A rover's body needs a skin round its nose, against dust and knocks. The floor plate that it surrounds has corners 233.3 mm either side of the middle, 286.2 ahead of the rocker axis, and 149.4 either side, 353.3 ahead. The skin behind it ends 165 ahead of that axis.

With heights from the belly, the frame offers M3 threads at 30 and 154: on both sides 177 and 270 ahead of the axis, and in front 135 either side of the middle. The faces with these threads stand 0.2 mm outside the floor's edge. The deck rests on the frame at 180.5. Three 12 mm signal lamps go into the front face, 140 high, at 22, 50 and 78 mm to the right of the middle. Two rovers are built a year.

The floor's outline sets the path: two sides, two slanting cheeks and a front. One strip of 1.5 mm 5052-H32 follows it with four bends, about 51° and 39° on each side, at 2 mm inside radius. Separate panels would need four more joints and brackets behind them.

The strip is 180.5 mm high, so it covers the floor's edge and ends flush under the deck. It stops 0.5 mm short of the skin behind, which leaves room for the error of the two bends on each side.

Twelve 3.4 mm holes match the frame's threads, and three of 12.2 mm take the lamps. The lamps' holes and the four screw holes in front are cut by laser in the flat. The eight in the sides lie two bends away from the front: at about 0.2 mm a bend they could be 0.4 mm out, and an M3 screw has only 0.2 mm of play in its hole. They are drilled after bending, 85 and 178 mm behind the front face. The slanting cheeks have no screws; the bends on either side stiffen them. The shell is anodised gold.

CAD program (build123d, mm):

```python
"""Nose shell.

z counts from the ground, and the belly lies at z = 280. The rocker axis is at y = 0, the nose faces -y and the rover's right is -x.
"""

import math
from typing import NamedTuple
from build123d import *

BODY_X, REAR_Y, FRONT_Y, SEAM_Y, CUT_X, CUT_Y, BELLY_Z, DECK_Z = 235, 175, -355, -165, 85, 68, 280, 462
SKIN, SKIN_BEND_R, SEAM_GAP = 1.5, 2, 0.5
POST_W = 12
FRAME_TOP = DECK_Z - SKIN
INNER_X = BODY_X - SKIN
SHELL_SCREW_Z, SHELL_SCREW_Y = (310, 434), (-177, 158)
POSTS = [((x * 135, FRONT_Y + SKIN + POST_W / 2), (0, -1, 0)) for x in (-1, 1)] + [((x * (INNER_X - POST_W / 2), -270), (x, 0, 0)) for x in (-1, 1)]  # middle, and the way to the shell
LAMP_X, LAMP_Z, LAMP_D = (-78, -50, -22), 420, 12
UP = (0, 0, 1)
HEAD = (Align.CENTER, Align.CENTER, Align.MAX)
PITCH = {2.5: 0.45, 3: 0.5, 4: 0.7, 5: 0.8, 6: 1, 8: 1.25, 16: 1.5}
CLEAR = {3: 3.4, 4: 4.5, 5: 5.5, 6: 6.6, 8: 9}


class Holes(NamedTuple):
    """A pattern of like holes. d is the finished size, a thread's major diameter."""
    points: list
    along: tuple
    d: float
    depth: float
    kind: str = "drill"  # drill, tap, ream, or flat for a flat floor
    blind: bool = False
    countersink: float = 0
    counterbore: tuple = ()


def pilot_hole(holes):
    """Diameter and depth of what is drilled before tapping or reaming."""
    if holes.kind == "tap":
        return round(holes.d - PITCH[holes.d], 1), holes.depth + 2 * PITCH[holes.d] * holes.blind
    if holes.kind == "ream":
        return round(holes.d - 0.2, 1), holes.depth + holes.blind
    return holes.d, holes.depth


def drill(table):
    for holes in table:
        with Locations(*[Plane(p, z_dir=-Vector(holes.along)) for p in holes.points]):
            Cylinder(holes.d / 2, holes.depth, align=HEAD, mode=Mode.SUBTRACT)
            if holes.blind and holes.kind in ("tap", "ream"):
                d, depth = pilot_hole(holes)
                Cylinder(d / 2, depth, align=HEAD, mode=Mode.SUBTRACT)
            if holes.countersink:
                Cone(0, holes.countersink / 2, holes.countersink / 2, align=HEAD, mode=Mode.SUBTRACT)
            if holes.counterbore:
                Cylinder(holes.counterbore[0] / 2, holes.counterbore[1], align=HEAD, mode=Mode.SUBTRACT)


def rise(sketch, low, high, mode=Mode.ADD):
    extrude(Plane.XY.offset(low) * sketch, high - low, dir=UP, mode=mode)


def bent_strip(points, thickness, radius):
    """Section of a bent sheet whose middle line runs through the points."""
    with BuildSketch() as strip:
        with BuildLine() as line:
            FilletPolyline(*points, radius=radius + thickness / 2)
        trace(line.line, thickness)
    return strip.sketch


def plan(inset):
    """Corners of the body seen from above, from the right rear round the nose."""
    slant = math.atan2(CUT_Y, CUT_X)
    x, side, nose = BODY_X - inset, FRONT_Y + CUT_Y + inset * math.tan(math.pi / 4 - slant / 2), BODY_X - CUT_X - inset * math.tan(slant / 2)
    return [(-x, REAR_Y - inset), (-x, side), (-nose, FRONT_Y + inset), (nose, FRONT_Y + inset), (x, side), (x, REAR_Y - inset)]


def through_side(side, d, points):
    return Holes([(side * BODY_X, y, z) for y, z in points], (-side, 0, 0), d, SKIN)


def through_end(y, d, points):
    return Holes([(x, y, z) for x, z in points], (0, -math.copysign(1, y), 0), d, SKIN)


SKIN_LINE = plan(SKIN / 2)
NOSE_SHELL_LINE = [(SKIN_LINE[0][0], SEAM_Y - SEAM_GAP), *SKIN_LINE[1:5], (SKIN_LINE[5][0], SEAM_Y - SEAM_GAP)]
NOSE_SHELL_HOLES = [through_side(s, CLEAR[3], [(y, z) for y in (SHELL_SCREW_Y[0], POSTS[2][0][1]) for z in SHELL_SCREW_Z]) for s in (-1, 1)] + [
    through_end(FRONT_Y, CLEAR[3], [(at[0], z) for at, _ in POSTS[:2] for z in SHELL_SCREW_Z]), through_end(FRONT_Y, LAMP_D + 0.2, [(x, LAMP_Z) for x in LAMP_X])]

with BuildPart() as shell:
    rise(bent_strip(NOSE_SHELL_LINE, SKIN, SKIN_BEND_R), BELLY_Z, FRAME_TOP)
    drill(NOSE_SHELL_HOLES)

result = shell.part
```
